Nine lines run through the cable chain of a robot track. Before and after the chain they must be held so that its motion never pulls on a plug. Design the clamp that presses them onto the flat floor below.

Seen along the lines, from the middle, they lie at these places (diameter in brackets): −59 (11), −44.5 (12), −29, −13, 3 and 19 (13 each), 33.5 (10), 45.5 (8) and 58.5 (12). One of them is an air hose, which must not be pinched shut. Two M6 screws come from above into threads at ±72. At the chain's ends the clamp sits between side walls 164 apart. It must come off with all lines in place. The place is dry and dusty. Five go into each track, which makes 600 a year.

A comb does this in one piece: it drops over the lines from above and lifts off again. It is milled from 20 mm acetal plate, which is smooth on cable sheaths, and the two screw holes are drilled through its edge. A laser is no choice here: acetal this thick melts and catches fire, and gives off formaldehyde.

Each slot is as wide as its line but 0.6 mm less deep than the line's diameter. Screwed down, the clamp squeezes every line by that much: enough to grip, too little to close the hose. The given places leave teeth 3 mm thick, which end 5 mm above the floor.

The clamp is 162 wide, so it has 1 mm on each side between the walls. It is 33 high. Above the deepest slot 20 mm remain as a beam between the screws, so the middle lines are pressed too. The 6.6 mm holes leave about 4 mm to the outermost slots.

The part in build123d (millimetres):

```python
"""Cable clamp."""

from dataclasses import dataclass, replace
from build123d import *

UP = (0, 0, 1)


@dataclass(frozen=True)
class Holes:
    """Like holes. points: their mouths; way: out of the metal; sink: a counterbore's diameter and depth."""
    points: list
    way: tuple
    d: float
    depth: float
    through: bool = False
    pitch: float = 0
    sink: tuple = (0, 0)
    reamed: bool = False

    @property
    def core(self):
        return round(self.d - self.pitch + 0.01, 1) if self.pitch else self.d

    @property
    def drilled(self):
        return self.depth if self.through else self.depth + 2 * self.pitch + self.reamed

    def at(self, place):
        way = (place * Pos(self.way)).position - place.position
        return replace(self, points=[tuple((place * Pos(p)).position) for p in self.points], way=tuple(way))

    def seats(self, lift=0):
        return [Plane(p, z_dir=self.way).offset(lift - self.sink[1]).location for p in self.points]


def grid(xs, ys, zs):
    return [(x, y, z) for x in xs for y in ys for z in zs]


def both(size, about=0):
    return about - size, about + size


def clear(points, way, d, depth, sink=(0, 0)):
    return Holes(points, way, d, depth, True, sink=sink)


CHAIN_SCREW_Y = both(72)
CHAIN_LANES = {"Track signal": [(-59, 11)], "Track power": [(-44.5, 12)], "Arm power": [(y, 13) for y in range(-29, 20, 16)],
               "Arm signal": [(33.5, 10)], "Tool signal": [(45.5, 8)], "Air": [(58.5, 12)]}
CLAMP_SIZE, CLAMP_BITE, CLAMP_RELIEF = (20, 162, 33), 0.6, 5
CLAMP_HOLES = clear(grid([0], CHAIN_SCREW_Y, [CLAMP_SIZE[2]]), UP, 6.6, CLAMP_SIZE[2])


def outline(corners, plane=Plane.XY):
    """A sketch through corners (x, y) or (x, y, radius)."""
    with BuildSketch(plane) as sketch:
        Polygon(*[c[:2] for c in corners], align=None)
        for x, y, radius in (c for c in corners if any(c[2:])):
            fillet(sketch.vertices().sort_by_distance((x, y, 0))[0], radius)
    return sketch.sketch


def mirrored(flank):
    return [*flank, *((-c[0], *c[1:]) for c in reversed(flank))]


def oblong(x, y, length, width, angle=0, plane=Plane.XY):
    with BuildSketch(plane) as sketch:
        with Locations((x, y)):
            SlotOverall(length, width, rotation=angle)
    return sketch.sketch


def ring(corners):
    with BuildPart() as part:
        revolve(outline(corners, Plane.XZ), Axis.Z)
    return part.part


def cut_round(holes, corners):
    tool = ring(corners)
    with Locations(*holes.seats(holes.sink[1])):
        add(tool, mode=Mode.SUBTRACT)


def drill(*sets):
    """Drilled, counterbored, reamed and tapped holes."""
    for holes in sets:
        r, core, (sink_d, sink_depth) = holes.d / 2, holes.core / 2, holes.sink
        mouth = [(sink_d / 2, 1), (sink_d / 2, -sink_depth), (r, -sink_depth)] if sink_d else [(r, 0)]
        if holes.pitch and not holes.through:
            end = [(r, -holes.depth), (core, -holes.depth), (core, -holes.drilled), (0, -holes.drilled)]
        else:
            end = [(r, -holes.drilled), (0, -holes.drilled)]
        cut_round(holes, [(0, mouth[0][1]), *mouth, *end])


width = CLAMP_SIZE[1]
lanes = [lane for lanes in CHAIN_LANES.values() for lane in lanes]
holes = CLAMP_HOLES
relief = CLAMP_RELIEF

thick, _, height = CLAMP_SIZE
with BuildPart() as part:
    with BuildSketch(Plane.YZ):
        add(outline(mirrored([(width / 2, 0), (width / 2, height, 3)])))
        for y, d in lanes:
            add(oblong(y, 0, 2 * (d - CLAMP_BITE), d, 90), mode=Mode.SUBTRACT)
        if relief:
            (y0, _), (y1, _) = min(lanes), max(lanes)
            add(outline([(y0, 0), (y1, 0), (y1, relief), (y0, relief)]), mode=Mode.SUBTRACT)
    extrude(amount=thick / 2, both=True)
    drill(holes)

result = part.part
```
